- Side wall and main support of a 79 kg air unit; 300 a year, damp air.
- Datum: y from the cabinet front, z from the floor. Room: y 26–429, z 0–1,878.
- Handle: 390 N; M5 at y=189/263, z=618/652, into a stiffener behind.
- M5 nuts, outer face: y=38, z=28/327/391/624/843/1062/1295/1359/1589/1819; y=57/409, z=1865. Rear face, 14 mm in: z=391/596/801/893/1098/1303/1395/1600/1805.
- 3.2 rivets (y,z): base 55/175/295/415,9/24; partition 158,82/294; tray 227.5/400.5,363/373; shelf 176,1330; fan plate 134,1424 and 338,1595; control box 205/363,1095 and 363,1253/1395; pocket 285/400,417/569; clips 345,929; 316,729; 291,259; 257/178,971. Front face, 14 in: z=420/715/1010/1305/1400/1850; rear: 226/256.
- Hose coupling, 61 round, 85 over levers: centre 330,82.
- Lead pocket behind: y 293–392, z 385–600.
- Flush door: y 216.5–355, z 1176–1402; M4 hinge screws y=204, z=1200/1224/1354/1378.

This wall is also the frame, so it runs full height in one piece: 1,877 × 403 mm of 1 mm DC01 steel. Lips 27 mm wide, folded inward at front and rear on a 3 mm inside radius, stiffen it and give the front and rear fixings a flat face.

Laser cutting puts every hole in one setting, so the parts riveted to it line up without a jig. Rivets get 3.4 mm, clinch nuts 6.4 mm. The handle's screws pass through 6 mm holes, because their nuts sit in the stiffener that spreads the 390 N.

The openings follow their use:
- **Hose:** 130 × 80 mm passes the coupling with its levers level.
- **Lead:** 97 × 123 mm, starting 79 mm above the pocket's floor, so the coiled lead stays in.
- **Door:** 1 mm of gap all round.

Press brake and powder coat finish it, with nuts masked. How far the wall bends round the handle is to be tested.

The model, in FreeCAD:

```python
"""Right side."""

import FreeCAD as App
import Part
from FreeCAD import Vector
from math import radians, tan

W, D, H = 600, 430, 1880
T = 1  # sheet
SIDE_X = W / 2 - T
SIDE_Y, SIDE_H, SIDE_LIP = (26, D - T), H - 3, 27
SIDE_R = 3  # inside radius of the sides' long bends
LIP_X = 285  # line of the fixings in the sides' lips
FRONT_SCREW_Y = 38
FRONT_SCREW_Z = ((28, 327), (391, 624, 843, 1062, 1295), (1359, 1589, 1819))
REAR_Z = 345
REAR_H = 502
REAR_SCREW_PITCH = 205
HOSE_WINDOW, RECESS_WINDOW = ((262, 392), (48, 128)), ((294, 391), (465, 588))
FOAM_GAP = 2
HANDLE_Y = 226
HANDLE_Z = 636
HANDLE_HOLES = ((-37, 16), (37, 16), (-37, -18), (37, -18))
RIVET_HOLE = 3.4
SCREW_HOLE = 6
NUT_HOLE = 6.4
SLOPE, FAN_Y, FAN_Z = 40, 240, 1524
FRAME_Y = SIDE_Y[0] + T
RAIL_Z = 241
TRAY_Y = (FRAME_Y + T, SIDE_Y[1] - FOAM_GAP)
END_RIVET_Y = 173
END_RIVET_Z = (363, 373)
DOOR_Y = (216.5, 355)
DOOR_Z = (1176, 1402)
DOOR_GAP = 1
HINGE_HOLES = 24
HINGE_Y = 216
HINGE_Z = (1212, 1366)


def mid(span):
    return (span[0] + span[1]) / 2


def length(span):
    return span[1] - span[0]


# Fixings in the web, as (y, z) in the cabinet
SIDE_RIVETS = [(y, z) for y in (55, 175, 295, 415) for z in (9, 24)] + [(158, 82), (158, 294), (176, 1330)]
SIDE_RIVETS += [(mid(TRAY_Y) + y, z) for y in (0, END_RIVET_Y) for z in END_RIVET_Z]
SIDE_RIVETS += [(y, FAN_Z + (y - FAN_Y) * tan(radians(SLOPE)) - 11) for y in (134, 338)]
BOX_RIVETS = [(205, 1095), (363, 1095), (363, 1253), (363, 1395)]
RECESS_RIVETS = [(y, z) for y in (285, 400) for z in (417, 569)]
CLIP_RIVETS = [(345, 929), (316, 729), (291, 259), (257, 971), (178, 971)]
FRONT_SCREWS = [(FRONT_SCREW_Y, z) for heights in FRONT_SCREW_Z for z in heights]
LID_SCREWS = [(y, H - 15) for y in (57, 409)]
HANDLE_SCREWS = [(HANDLE_Y + y, HANDLE_Z + z) for y, z in HANDLE_HOLES]
HINGE_SCREWS = [(HINGE_Y - HINGE_HOLES / 2, z + dz) for z in HINGE_Z for dz in (-HINGE_HOLES / 2, HINGE_HOLES / 2)]

# Fixings in the lips, as heights in the cabinet
FRONT_LIP_RIVETS = (420, 715, 1010, 1305, 1400, 1850)
REAR_LIP_RIVETS = [RAIL_Z + z for z in (-15, 15)]
REAR_SCREWS = [REAR_Z + (k + 0.5) * REAR_H + dz for k in range(3) for dz in (-REAR_SCREW_PITCH, 0, REAR_SCREW_PITCH)]


def on_web(y, z):
    """The sheet lies on its outer face, with the cabinet's front at +x and its top at +y."""
    return mid(SIDE_Y) - y, z - SIDE_H / 2


def web_holes(d, spots):
    return [Part.makeCylinder(d / 2, 4 * T, Vector(*on_web(y, z), -2 * T)) for y, z in spots]


def lip_holes(x, d, heights):
    return [
        Part.makeCylinder(d / 2, 4 * T, Vector(x - 2 * T, z - SIDE_H / 2, SIDE_X - LIP_X), Vector(1, 0, 0))
        for z in heights
    ]


def side_window(spans, more=0, radius=1):
    x, y = on_web(*map(mid, spans))
    dx, dy = (length(span) + 2 * more for span in spans)
    box = Part.makeBox(dx, dy, 10, Vector(x - dx / 2, y - dy / 2, -5))
    return box.makeFillet(radius, [e for e in box.Edges if e.BoundBox.ZLength > 1])


def bent_block(dx, dy, z, radius):
    """Block with its two long bottom edges rounded."""
    box = Part.makeBox(dx, dy, SIDE_LIP, Vector(-dx / 2, -dy / 2, z))
    edges = [e for e in box.Edges if e.BoundBox.YLength > 1 and e.BoundBox.ZMax < z + 1]
    return box.makeFillet(radius, edges)


# Sheet with a flange along each long edge
width = length(SIDE_Y)
inside = bent_block(width - 2 * T, SIDE_H + 10, T, SIDE_R)
side = bent_block(width, SIDE_H, 0, SIDE_R + T).cut(inside)

# Holes in the web
holes = web_holes(RIVET_HOLE, SIDE_RIVETS + BOX_RIVETS + RECESS_RIVETS + CLIP_RIVETS)
holes += web_holes(NUT_HOLE, FRONT_SCREWS + LID_SCREWS)
holes += web_holes(SCREW_HOLE, HANDLE_SCREWS)
holes += web_holes(4.5, HINGE_SCREWS)

# Holes in the lips
holes += lip_holes(width / 2, RIVET_HOLE, FRONT_LIP_RIVETS)
holes += lip_holes(-width / 2, RIVET_HOLE, REAR_LIP_RIVETS)
holes += lip_holes(-width / 2, NUT_HOLE, REAR_SCREWS)

# Windows
windows = [
    side_window(HOSE_WINDOW, radius=4),
    side_window(RECESS_WINDOW),
    side_window((DOOR_Y, DOOR_Z), DOOR_GAP),
]

result = side.cut(holes + windows)
Part.show(result)
```
